- Clamps a blowlamp's burner to its tank, fuel-tight, and lets it off again for cleaning.
- Datum: upper face of a cone's collar, 16 mm across, brazed on the burner's 8 mm fuel tube. Heights are along the vertical axis.
- The nut pulls this collar down on a fixed bush with an M18 × 1 male thread from −12 to −4 mm.
- The tube rises through the nut and starts to bend at +2.8 mm, on a 26 mm radius. The nut is captive on it, yet must lift clear of the bush's thread.
- The bush stands in a well whose rim is at −8.9 mm; a spanner has to reach from above the rim.
- Tightened to 15 N·m. Fuel pressure adds under 100 N.
- Burning spirit surrounds it at every start.
- 20,000 a year.

A spanner above the well's rim needs tall flats, so this is a 22 mm hexagon, 13 mm high, from −10.5 to +2.5 mm. About 11 mm of it stands above the rim. Across the flats it keeps 2 mm of brass outside the thread.

The top 2.5 mm is a flange with an 11.5 mm hole. That is far larger than the 8 mm tube, because the nut must rise about 6.5 mm to leave the thread, and by then it rides on the bend. The flange still bears on a ring from 11.5 to 16 mm, 97 mm². At 15 N·m the pull is about 15/(0.2 × 0.018) = 4,200 N, or 43 MPa.

The bore is 17 mm, which clears the collar and is the tapping size. M18 × 1 is cut 8.5 mm up from the open end and engages the bush over about 6 mm. Free-cutting C360 hexagon bar needs only turning, tapping and polishing, and doesn't rust in the well.

CAD program (CadQuery, mm):

```python
"""Union nut."""

from math import radians, sqrt, tan
import cadquery as cq

FINE = 1
UNION_M = 18
NUT_AF = 22
NUT_H = 13
NUT_HOLE = 11.5
NUT_FLANGE, NUT_THREAD = 2.5, 8.5


def step(d, z0, z1):
    return cq.Workplane("XY", origin=(0, 0, z0)).circle(d / 2).extrude(z1 - z0)


def hexagon(af, z0, z1):
    """Spanner flats, their corners turned off at 30 degrees down to the face's diameter."""
    r, corner = (af - 0.2) / 2, af / sqrt(3) + 0.1
    drop = (corner - r) * tan(radians(30))
    flats = cq.Workplane("XY", origin=(0, 0, z0)).polygon(6, 2 * af / sqrt(3)).extrude(z1 - z0)
    turned = (
        cq.Workplane("XZ")
        .polyline([(0, z0), (r, z0), (corner, z0 + drop), (corner, z1 - drop), (r, z1), (0, z1)])
        .close()
        .revolve(360, (0, 0, 0), (0, 1, 0))
    )
    return flats.intersect(turned)


nut = (
    hexagon(NUT_AF, NUT_FLANGE - NUT_H, NUT_FLANGE)
    .cut(step(NUT_HOLE, 0, NUT_FLANGE))
    .cut(step(UNION_M - FINE, NUT_FLANGE - NUT_H, 0))
    .cut(step(UNION_M, NUT_FLANGE - NUT_H, NUT_FLANGE - NUT_H + NUT_THREAD))
)

result = nut
```
